Behind the round base of a desktop robot arm we need something to hold the controller and the power panel. Origin: the base's axis on the bench, x to the rear.

The base is 98.5 mm across at its foot. Two of its tabs, 3 mm thick, point to the rear at 45°, and No. 4 wood screws pass through them at x = 38.2, y = ±38.2; use these to hold the part. The base servo's lead comes out at bench level at y = 0 and has to rise to the board. Its plug is 7.8 × 2.5 mm.

The controller, 58.4 × 76.2 mm, stands on 9.5 mm metal standoffs at x = 97.6 and 148.4, y = ±34.3, held from below by 4-40 × 6.35 mm socket screws with heads 2.84 mm high. The panel is bolted down at x = 53.3 and 78.7, y = −30, also with 4-40 screws.

Keep within x = 170 and y = ±48. Loads are plugs pushed in by hand, indoors. 2,000 a year.

A flat plate is enough, since everything on it brings its own standoffs or feet. I cut it from 3 mm polycarbonate sheet: it insulates under the board and doesn't crack at its screw holes as acrylic would.

It lies on the two rear tabs, 3 mm above the bench. The standoff screws' heads are 2.84 mm high and fit underneath. When someone pushes a plug in, the plate sinks by less than 0.2 mm and the heads rest on the bench, so it needs no feet.

The front edge follows the base at 0.4 mm distance, and the tabs' own screws hold the plate through 3.2 mm holes. A slot 10 mm wide runs from that edge to x = 64, so the lead's plug can come up through it.

The plate is 85 mm wide and ends at x = 154, just beyond the board. The 4-40 holes are 3.1 mm, wider than the sheet is thick, so they are cut with the outline and nothing is drilled afterwards.

The model, in build123d:

```python
"""Carrier. z = 0 is its underside, 3 mm above the bench; x and y are measured from the base's axis."""

import math
from build123d import *

PLATE = 3  # polycarbonate
HOLE_4_40 = 3.1
SHELL_FOOT_D = 98.5
TAB_CIRCLE = 108
TAB_BORE = 3.2
CARRIER_X, CARRIER_W, CARRIER_CORNER, CARRIER_PLAY = (33, 154), 85, 3, 0.4
CARRIER_SLOT = (64, 10)  # for the base servo's lead
BOARD_X = 123
BOARD_HOLES = (50.8, 68.6)
PANEL_X = 66
PANEL_Y = -40
PANEL_BOLTS, PANEL_BOLT_Y = 25.4, 10
TAB_XY = TAB_CIRCLE / 2 * math.cos(math.radians(45))
BOARD_BOLTS = [(i * BOARD_HOLES[0] / 2, j * BOARD_HOLES[1] / 2) for i in (-1, 1) for j in (-1, 1)]


def carrier_outline():
    with BuildSketch() as outline:
        with Locations((sum(CARRIER_X) / 2, 0)):
            RectangleRounded(CARRIER_X[1] - CARRIER_X[0], CARRIER_W, CARRIER_CORNER)
        Circle(SHELL_FOOT_D / 2 + CARRIER_PLAY, mode=Mode.SUBTRACT)
        SlotOverall(2 * CARRIER_SLOT[0], CARRIER_SLOT[1], mode=Mode.SUBTRACT)
        with Locations((TAB_XY, -TAB_XY), (TAB_XY, TAB_XY)):
            Circle(TAB_BORE / 2, mode=Mode.SUBTRACT)
        with Locations(*[(BOARD_X + x, y) for x, y in BOARD_BOLTS], *[(PANEL_X + i * PANEL_BOLTS / 2, PANEL_Y + PANEL_BOLT_Y) for i in (-1, 1)]):
            Circle(HOLE_4_40 / 2, mode=Mode.SUBTRACT)
    return outline.sketch


with BuildPart() as carrier:
    extrude(carrier_outline(), amount=PLATE)

result = carrier.part
```
